This part carries the coil of a power choke, nine turns of 3.1 mm insulated litz wire in two layers under 0.3 mm of film, and locates it in a ferrite core made of two E halves. Measured from the core's centre, the middle leg is 12.5 × 25 mm and may be 1% off, the outer legs' inner faces stand 14.3 mm to either side, and the window ends 13 mm away along the axis. Both wire ends must leave at the same end of the coil, 4.5 mm to either side of the midline and clear of the core's 25 mm depth; the coil carries 18 A at 60 kHz in the warm air of a sealed inverter, and the yearly need is 120,000.

The coil's build leaves little for the wall. From the axis, half the leg, play, wall, two wires and film make 6.25 + 0.2 + 1.1 + 6.2 + 0.3 = 14.05 mm, 0.25 mm short of the outer leg. A 1.1 mm wall moulds well in PBT with 30% glass, which stays stiff when warm, and this grade is flame retardant.

The flanges are 23.5 mm apart. Five turns of a helix need six wire widths, 18.6 mm, so the first layer fits, and the second brings the wire back to the flange where it started. That flange has two slots, 5 mm wide and open at the rim, so the wire is laid in and needn't be threaded. They start 14.4 mm from the axis, outside the core.

At 28 × 40.5 mm the flanges reach just past the wire. They thin by 1° toward the rim so that the mould's jaws draw, and the bore widens by 0.5° from its waist for the cores that form it.

The part in FreeCAD (millimetres):

```python
"""Tank bobbin. Both leads leave through slots in the lower flange, which are open to its rim."""

import math
import FreeCAD as App
import Part
from FreeCAD import Vector


def grid(xs, heights):
    return [(x, h) for h in heights for x in xs]


def pair(half):
    return -half, half


class E40:
    long = 40.6
    deep = 25
    high = 19
    leg = 12.5
    window = 28.6  # between the outer legs
    window_high = 13
    wall = 1.1  # of the bobbin
    play = 0.2  # round the leg, which strays 1 % in firing
    apron = 0  # of the flanges, beyond the windings


FLANGE_PLAY, BOBBIN_R, BOBBIN_ROOT_R, FLANGE_TAPER, MOULD_DRAFT = 0.15, 1.5, 0.4, 1, 0.5
LEAD_HOLE_D = 5
TANK_WIRE_D = 3.1
TANK_BUILD = 2 * TANK_WIRE_D  # two layers of triple-insulated litz; five turns of a helix take 18.6 of the bobbin's 23.5
TANK_SLOTS = grid(pair(4.5), [16.9])  # in the lower flange, where the coil begins and ends


def level(part, z):
    """The edges that lie at that z."""
    return [edge for edge in part.Edges if abs(edge.CenterOfMass.z - z) < 1e-3]


def plus(size, more):
    return tuple(side + more for side in size)


def corners(size, radius):
    """The centres of a rounded rectangle's corners, anticlockwise from +x +y."""
    x, y = size[0] / 2 - radius, size[1] / 2 - radius
    return [(x, y), (-x, y), (-x, -y), (x, -y)]


def outline(centres, radius, z):
    """Equal arcs about the centres, anticlockwise from +x, joined by lines."""
    turn = 360 / len(centres)
    arcs = [
        Part.makeCircle(radius, Vector(x, y, z), Vector(0, 0, 1), i * turn, (i + 1) * turn)
        for i, (x, y) in enumerate(centres)
    ]
    edges = []
    for i, arc in enumerate(arcs):
        start = arcs[i - 1].valueAt(arcs[i - 1].LastParameter)
        edges += [Part.makeLine(start, arc.valueAt(arc.FirstParameter)), arc]
    return Part.Wire(edges)


def drafted(centres, radius, z, height, draft):
    """A prism on the outline that widens upward by the draft angle."""
    top_radius = radius + height * math.tan(math.radians(draft))
    return Part.makeLoft([outline(centres, radius, z), outline(centres, top_radius, z + height)], True, True)


def bobbin_sizes(core):
    """The bore at its waist, the tube's outside, and the length between the flanges."""
    bore = plus((core.leg, core.deep), 2 * core.play)
    return bore, plus(bore, 2 * core.wall), 2 * (core.window_high - core.wall - FLANGE_PLAY)


def flange_size(core):
    return plus((core.leg, core.deep + 2 * core.apron), core.window - core.leg - 4 * FLANGE_PLAY)


def bobbin(core):
    """A tube between two flanges, which thin toward their rims so that the mould's jaws draw."""
    bore, tube, length = bobbin_sizes(core)
    flange = flange_size(core)
    taper = (flange[1] - tube[1]) / 2 * math.tan(math.radians(FLANGE_TAPER))
    former = Part.Face(outline(corners(tube, BOBBIN_R), BOBBIN_R, 0)).extrude(Vector(0, 0, length / 2))
    sections = [
        outline(corners(size, BOBBIN_R), BOBBIN_R, length / 2 + z)
        for size, z in ((tube, 0), (flange, taper), (flange, core.wall))
    ]
    former = former.fuse(Part.makeLoft(sections, True, True))
    former = former.makeFillet(BOBBIN_ROOT_R, level(former, length / 2))
    bore_r = 2 * FLANGE_PLAY
    former = former.cut(drafted(corners(bore, bore_r), bore_r, 0, core.window_high, MOULD_DRAFT))
    return former.fuse(former.mirror(Vector(0, 0, 0), Vector(0, 0, 1))).removeSplitter()


former = bobbin(E40)
for x, y in TANK_SLOTS:
    slot = [(x, y + TANK_BUILD), (x, y)]
    former = former.cut(drafted(slot, LEAD_HOLE_D / 2, -E40.window_high, 2 * E40.wall, -2 * MOULD_DRAFT))

result = former
Part.show(result)
```
